A small dark accent is wanted low on the left breast of the android's armour, just above the edge where the hard chest shell ends and a soft band begins.

Datum: the waist pivot; x to her left, y back, z up. The shell's surface lies at these y values:

| z | x 35 | x 50 | x 65 |
|---|---|---|---|
| 100 | −103 | −101 | −96 |
| 115 | −111 | −113 | −109 |
| 130 | −118 | −125 | −122 |

The shell's lower edge runs from x 34, z 101 to x 66, z 96. Nothing hard may hang below it, because the belly closes on it when she bows. Another plate takes up the room at x below 32 between z 120 and 140. The shell has two 3.1 mm holes along y, at x 39, z 114 and x 61, z 115. Two more holes, of 5 mm and square to the surface, lie at x 44, z 107 and x 58, z 106. They hold silicone buttons of the soft band, which end 0.7 mm below the surface.

The stud is only looked at and touched. 40 a year.

The surface drops back by more than 20 mm within 30 mm of height, so a flat or bent plate won't lie on it. I sinter the stud in PA12 to the shell's own curve, less 0.15 mm for glue, and paint it grey.

The outline has five corners, from x 32 to 68 and z 97 to 130. Its lower edge follows the shell's edge about 1 mm above it, so the gap that closes in a bow is no smaller than before. The upper inner edge slopes away from the neighbouring plate.

It is 2.85 mm thick. A round sunk field of 13 mm gives the accent some depth. Its floor is still about 1 mm thick, and glue backs it, but for a sliver at the rim that lies over one of the button holes. The stud hides both of those.

Two 2.5 mm pegs, about 22 mm apart, stop it turning while the glue sets. Both point along y although the surface slopes, so it goes on in one straight push. Each has 0.3 mm of room a side.

CAD program (CadQuery, mm):

```python
"""Left breast stud."""

import math

import cadquery as cq

BOND = 0.15
TORSO = ((45, -104, 104, -98, 84, 2.4, 0), (85, -106, 106, -103, 86, 2.4, 0), (130, -110, 110, -101, 89, 2.45, 0), (180, -109, 109, -101, 92, 2.6, 0), (220, -104, 104, -95, 90, 2.8, 0),
         (260, -99, 99, -79, 81, 2.9, 0), (292, -96, 96, -63, 65, 2.7, 0), (311, -88, 88, -57, 52, 2.2, 0), (325, -62, 62, -57, 40, 2, 0), (345, -46, 46, -58, 32, 2, 0), (382, -44, 44, -58, 30, 2, 0))
BUST = ((64, 134, 40, 26, 50, 34), (45, 292, 34, 7, 7, 2.5), (0, 300, 13, 12, 16, -3))
AROUND, ALONG, CROWD = 36, 32, 0.35
FAR = 200


def stations(rows):
    """How far along the outline each row lies, and the slopes of a curve through the rows that never overshoots them."""
    steps = [math.hypot(b[0] - a[0], max(abs(v - u) for u, v in zip(a[1:5], b[1:5]))) for a, b in zip(rows, rows[1:])]
    rates = [[(v - u) / h for u, v in zip(a, b)] for a, b, h in zip(rows, rows[1:], steps)]
    slopes = [rates[0], *([2 * p * q / (p + q) if p * q > 0 else 0 for p, q in zip(a, b)] for a, b in zip(rates, rates[1:])), rates[-1]]
    return [sum(steps[:k]) for k in range(len(rows))], slopes


RUN, SLOPES = stations(TORSO)


def row_at(share):
    k = min(max(sum(run <= share * RUN[-1] for run in RUN) - 1, 0), len(TORSO) - 2)
    h = RUN[k + 1] - RUN[k]
    t = (share * RUN[-1] - RUN[k]) / h
    return [(1 + 2 * t) * (1 - t) ** 2 * a + t * (1 - t) ** 2 * h * p + t * t * (3 - 2 * t) * b + t * t * (t - 1) * h * q
            for a, b, p, q in zip(TORSO[k], TORSO[k + 1], SLOPES[k], SLOPES[k + 1])]


def point(share, bearing):
    """The bearing is 0 in front, 90 on the outer side and 180 behind."""
    z, x0, x1, y0, y1, full, egg = row_at(share)
    u, v = math.sin(math.radians(bearing)), -math.cos(math.radians(bearing))
    r = (abs(u) ** full + abs(v) ** full) ** (-1 / full)
    x, y = (x0 + x1) / 2 + (x1 - x0) / 2 * r * u * (1 + egg * r * v), (y0 + y1) / 2 + (y1 - y0) / 2 * r * v
    for sx, sz, wide, below, above, high in BUST if v < 0 else ():
        across = (math.exp(-((x - sx) / wide) ** 2) + math.exp(-((x + sx) / wide) ** 2)) / (1 + math.exp(-(2 * sx / wide) ** 2))
        y -= high * across * math.exp(-((z - sz) / (below if z < sz else above)) ** 2) * math.tanh(9 * v * v)
    return cq.Vector(x, y, z)


def normal(share, bearing):
    round_it = point(share, bearing + 1) - point(share, bearing - 1)
    up_it = point(share + 0.01, bearing) - point(share - 0.01, bearing)
    return round_it.cross(up_it).normalized()


def torso(grow=0):
    """The body inside the surface, grown or shrunk by a wall."""
    sections = []
    turns = [2 * math.pi * k / AROUND - math.pi for k in range(AROUND)]
    bearings = [math.degrees(t - CROWD * math.sin(t)) for t in turns[1:] + turns[:1]]
    for i in range(ALONG):
        share = i / (ALONG - 1)
        points = [point(share, b) + normal(share, b) * grow for b in bearings]
        if i in (0, ALONG - 1):
            level = sum(p.z for p in points) / AROUND
            points = [cq.Vector(p.x, p.y, level) for p in points]
        edge = cq.Edge.makeSpline(points, periodic=True, parameters=list(range(AROUND + 1)))
        sections.append(cq.Wire.assembleEdges([edge]))
    return cq.Workplane(obj=cq.Solid.makeLoft(sections))


def spot(z, bearing):
    """A place on the surface."""
    low, high = 0, 1
    for _ in range(20):
        share = (low + high) / 2
        low, high = (share, high) if row_at(share)[0] < z else (low, share)
    return point(share, bearing)


PEG_D = 2.5
PEG_LONG = 2.5
PEGS = ((114, 20.5), (115, 32))
BREAST_STUD = [(32, 112), (46, 130), (68, 116), (66, 97), (36, 102)]

# The plate lies on the torso, with the pegs left standing on its back
inside = torso(BOND)
for z, bearing in PEGS:
    peg = (
        cq.Workplane("XZ", origin=spot(z, bearing).toTuple())
        .workplane(offset=-PEG_LONG)
        .circle(PEG_D / 2)
        .extrude(PEG_LONG + 5)
        .faces(">Y")
        .edges()
        .chamfer(0.4)
    )
    inside = inside.cut(peg)

window = cq.Workplane("XZ").polyline(BREAST_STUD).close().extrude(FAR)
plate = torso(3).intersect(window).cut(inside)

# The sunk round field
recess = cq.Workplane("XZ", origin=(49, 0, 112)).circle(13 / 2).extrude(FAR).cut(torso(1.2))

result = plate.cut(recess)
```
